A skirt surrounds the front of the truck. This part is its left side wall, and hangs the skirt's left half on the frame.

x is to the left of the centre line, y from the front, z from the floor. The frame offers a flat face of 25 mm steel at x 367, from y 205 to 345 and from z 150 upward. Skirt and frame are separate weldments, so allow 0.5 to 4 mm between them. A 6 mm shelf is welded on outside, at z 215 to 221; its inner edge runs from (278, 18) to (373, 137) and on to (373, 335). A 4 mm sloping cover lies on top, rising backward at 30° from z 258 at y 12. From y 137 to 176 it runs level, with its upper face at z 330.

Somebody will stand on the shelf's front corner: 1 kN, 260 mm ahead of the fixing. 200 a year.

The wall has to follow the shelf's inner edge, so one 4 mm S235 sheet with a single upright bend makes both its side and its slanting front. The top of the front part is cut to the cover's slope.

Standing on the corner turns the plate about its fixing with 260 N m. I carry a tongue up to z 446, so that the screws can stand far apart. The M10 bolt and the highest screw are 181 mm apart, which brings the force down to about 1.4 kN on each.

Three countersunk M5 screws lie flush, because this face is seen and brushed against. The M10 bolt does the clamping. The plate's inner face stands at x 369, which leaves 2 mm for a shim. The M10 hole is 12 wide, since two weldments never match exactly. It is drilled in the skirt's jig after welding. The three M5 holes lack that play: they are 5.5 wide, which gives 0.25 mm each way against 1 mm at the M10, and their countersinks centre the screws. Threads made in the frame beforehand would miss them. So I ask the frame's designer to leave the three M5 holes out of this face. They are made at assembly, once the skirt is shimmed and its M10 bolts are tight: drilled 4.2 and 17 deep into the frame, through a bush that seats in the plate's countersinks, and tapped 14 deep. The threads then fit this skirt alone, so a spare skirt comes without its M5 holes, and they are marked off from the frame. Cut edges are brushed round, and the skirt is powder-coated as a whole.

CAD program (CadQuery, mm):

```python
"""Left side plate. Here x is negative to the left of the centre line; y and z are the brief's."""

import math
import cadquery as cq


def sin(degrees):
    return math.sin(math.radians(degrees))


def cos(degrees):
    return math.cos(math.radians(degrees))


def tan(degrees):
    return math.tan(math.radians(degrees))


def polar(radius, degrees, centre=(0, 0)):
    return (centre[0] + radius * cos(degrees), centre[1] + radius * sin(degrees))


def heading(a, b):
    return math.degrees(math.atan2(b[1] - a[1], b[0] - a[0]))


SHEET, SHEET_R = 4, 5
EDGE_BREAK = 0.5  # radius, brushed onto the cut edges of the large plates that a hand meets
CLEAR = {3: 3.4, 4: 4.5, 5: 5.5, 6: 6.6, 8: 9, 10: 11, 12: 13.5}  # ISO 273 medium
WIDE_CLEAR = {5: 6, 10: 12}  # between two weldments, which are drilled from the same datums after welding
CHEEK_X = 342
CHEEK_T = 25
CHEEK_FRONT = 178
SKIRT_Y = 12
KNEE_Z = 258
APRON_SLOPE = 30
FACET_X, FACET_Y = 277, 137
SHELF_Z = 215
SKIRT_SHIM_T = 2  # nominal; chosen from 0.5 to 4 to suit the two weldments
SKIRT_X = CHEEK_X + CHEEK_T + SKIRT_SHIM_T + SHEET
SIDE_PLATE_FRONT, SIDE_PLATE_BACK, SIDE_PLATE_TOP = 207, 335, 446
SIDE_PLATE_SCREWS, SKIRT_BOLT = [(307, 417), (235, 337), (307, 258)], (279, 238)


def under(y):
    return KNEE_Z + (y - SKIRT_Y) * tan(APRON_SLOPE) - SHEET / cos(APRON_SLOPE) - 0.1


corner, toe = (SKIRT_X, FACET_Y), (FACET_X + 1, SKIRT_Y + SHEET + 2)
ledge = under(FACET_Y - 3)
long = math.dist(corner, toe)
way = heading(toe, corner)
bend = 90 - way
inner_corner = polar(SHEET / cos(bend / 2), way + 90 + bend / 2, corner)
dx, dy = corner[0] - toe[0], corner[1] - toe[1]
facet = cq.Plane(origin=(*toe, 0), xDir=(dx, dy, 0), normal=(dy, -dx, 0))
side = cq.Workplane("YZ", origin=(SKIRT_X, 0, 0))

# The bent sheet below the ledge
middle = (SHELF_Z + ledge) / 2
skirt = (
    cq.Workplane("XY", origin=(0, 0, SHELF_Z))
    .polyline([
        toe,
        corner,
        (SKIRT_X, SIDE_PLATE_BACK),
        (SKIRT_X - SHEET, SIDE_PLATE_BACK),
        inner_corner,
        polar(SHEET, way + 90, toe),
    ])
    .close()
    .extrude(ledge - SHELF_Z)
    .edges(cq.selectors.NearestToPointSelector((*corner, middle)))
    .fillet(SHEET_R + SHEET)
    .edges(cq.selectors.NearestToPointSelector((*inner_corner, middle)))
    .fillet(SHEET_R)
)

# The flat plate above it
upper = (
    cq.Workplane("YZ", origin=(SKIRT_X, 0, 0))
    .polyline([
        (CHEEK_FRONT + 6, ledge),
        (SIDE_PLATE_FRONT - 8, ledge + 8),
        (SIDE_PLATE_FRONT, SIDE_PLATE_TOP),
        (SIDE_PLATE_BACK, SIDE_PLATE_TOP),
        (SIDE_PLATE_BACK, ledge),
    ])
    .close()
    .extrude(-SHEET)
    .edges("|X and >Z")
    .fillet(14)
    .edges(cq.selectors.NearestToPointSelector((SKIRT_X - SHEET / 2, SIDE_PLATE_FRONT - 8, ledge + 8)))
    .fillet(10)
)

# The facet's top slopes with the apron
rise = long * (FACET_Y - 3 - toe[1]) / (FACET_Y - toe[1])
slope = (
    cq.Workplane(facet)
    .polyline([(0, under(toe[1])), (rise, ledge), (0, ledge)])
    .close()
    .extrude(10, both=True)
)

plate = skirt.union(upper).cut(slope)


def is_cut_edge(edge):
    """True round both skins; false across the thickness and along the bend."""
    across = abs(edge.Length() - SHEET) < 0.01
    along_bend = edge.geomType() == "LINE" and abs(edge.Length() - (ledge - SHELF_Z)) < 0.01
    return not across and not along_bend


plate = plate.edges().filter(is_cut_edge).fillet(EDGE_BREAK)

piece = (
    plate.copyWorkplane(side)
    .pushPoints(SIDE_PLATE_SCREWS)
    .cskHole(CLEAR[5], 2 * 1.12 * 5, 90)  # they guide the drill for the frame's threads at assembly
    .pushPoints([SKIRT_BOLT])
    .hole(WIDE_CLEAR[10])
)

result = piece.mirror("YZ")
```
